- Reinforces the end of a drone's cross tube, where an end fitting is bonded in and tries to pry the tube open.
- Datum: the tube's axis and its end face.
- Tube: woven carbon, 30 mm outside and 27 inside.
- Plug inside it: aluminium, 26.8 mm across, reaching 22 mm in from the end face. A floor 5 mm thick closes it at that face; beyond the floor it is hollow, with a wall of 2.15 mm.
- Load: the joint carries 196 N across the tube and a bending moment of about 4.1 N m.
- A clamp 50 mm wide, fore and aft, stands against the end face. Nothing should stick out past its sides, 25 mm from the axis, where ropes and hands pass.
- It goes on after the tube is finished and is tightened once the plug is in, from above, with a hexagon key.
- Rain and spray; every gram flies.
- 1,000 pieces a year, two to a unit.

Over a lever of about 15 mm inside the tube, 4.1 N m makes the plug press on the wall with some 270 N. At the tube's mouth the 196 N across the tube comes on top, which makes some 470 N. A woven tube is weakest at its cut end, so a hoop belongs there. A slit ring closes on the tube and takes up its tolerance.

The ring has a 30 mm bore, is 35.5 mm outside and 10 mm long, and lies wholly over the plug, so tightening it cannot crush an empty tube. One ear, 24.6 mm from the axis, stays within the clamp's 25. A 0.8 mm slit runs through the ear and the ring's wall.

An M3 by 6 screw closes it from above. Its head sinks flush into the ear, and the lower jaw holds 3.7 mm of thread. At 0.4 N m it pulls with about 670 N.

The outline and bore are milled from 6061; slit and screw hole follow. Radii of 3.5 mm blend the ear into the ring. Left bare, the aluminium would corrode against the wet carbon, so the ring is anodised black after the last cut and bedded on the tube in a film of epoxy. The screw is tightened before the epoxy sets; where that squeezes the film thin, the anodising still parts metal and carbon.

The part in build123d (millimetres):

```python
"""Tube collar. A slit ring that squeezes the tube's end onto its plug. x runs fore and aft, y up, z along the tube's axis."""

import math
from build123d import *

TUBE_D = 30  # also the ring's bore: the slit lets it open for a film of epoxy
COLLAR_D, COLLAR_L = 35.5, 10
COLLAR_EAR, COLLAR_EAR_TOP, COLLAR_EAR_LOW = 24.6, 1.5, -7.5  # from the tube's axis
COLLAR_SCREW_Y, COLLAR_SEAT, COLLAR_CBORE = -20.5, -1.5, 5.8
COLLAR_SLIT, COLLAR_SLIT_LOW = 0.8, -3.8
CLEAR = {2: 2.4, 2.5: 2.9, 3: 3.4}
EDGE = 0.4  # lead-ins and broken edges
HANGING = (Align.CENTER, Align.CENTER, Align.MAX)


def toward(point, way):
    """A place whose z axis points along way."""
    return Plane(point, z_dir=way).location


def outline(*corners):
    """A face through corners (x, y) or (x, y, radius)."""
    with BuildSketch() as shape:
        with BuildLine():
            FilletPolyline(*[c[:2] for c in corners], radius=[c[2] if len(c) > 2 else 0 for c in corners], close=True)
        make_face()
    face = shape.sketch.face()
    return face if face.normal_at().Z > 0 else -face


def near(vertices, *points, within=0.3):
    return [v for v in vertices if any(math.dist((v.X, v.Y), p) < within for p in points)]


def side_edges(part):
    """The edges of a plate's two faces."""
    faces = part.faces().sort_by(Axis.Z)
    return faces[0].edges() + faces[-1].edges()


def bore(d, depth):
    """A flat-bottomed hole down from the current places."""
    Cylinder(d / 2, depth, align=HANGING, mode=Mode.SUBTRACT)


def collar_outline():
    with BuildSketch() as shape:
        Circle(COLLAR_D / 2)
        add(outline((0, COLLAR_EAR_TOP), (-COLLAR_EAR, COLLAR_EAR_TOP, 0.8), (-COLLAR_EAR, COLLAR_EAR_LOW, 0.8), (0, COLLAR_EAR_LOW)))
        roots = [(-math.sqrt(COLLAR_D**2 / 4 - z**2), z) for z in (COLLAR_EAR_TOP, COLLAR_EAR_LOW)]
        fillet(near(shape.vertices(), *roots), 3.5)
    return shape.sketch


with BuildPart() as collar:
    with BuildSketch():
        add(collar_outline())
        Circle(TUBE_D / 2, mode=Mode.SUBTRACT)
    extrude(amount=COLLAR_L)
    chamfer(side_edges(collar), EDGE)
    with Locations((-COLLAR_EAR, COLLAR_SLIT_LOW, 0)):
        Box(COLLAR_EAR / 2, COLLAR_SLIT, COLLAR_L, align=Align.MIN, mode=Mode.SUBTRACT)
    with Locations(toward((COLLAR_SCREW_Y, COLLAR_D / 2, COLLAR_L / 2), (0, 1, 0))):
        bore(COLLAR_CBORE, COLLAR_D / 2 - COLLAR_SEAT)
        bore(CLEAR[3], COLLAR_D / 2 - COLLAR_SLIT_LOW)
        bore(3, COLLAR_D)

result = collar.part
```
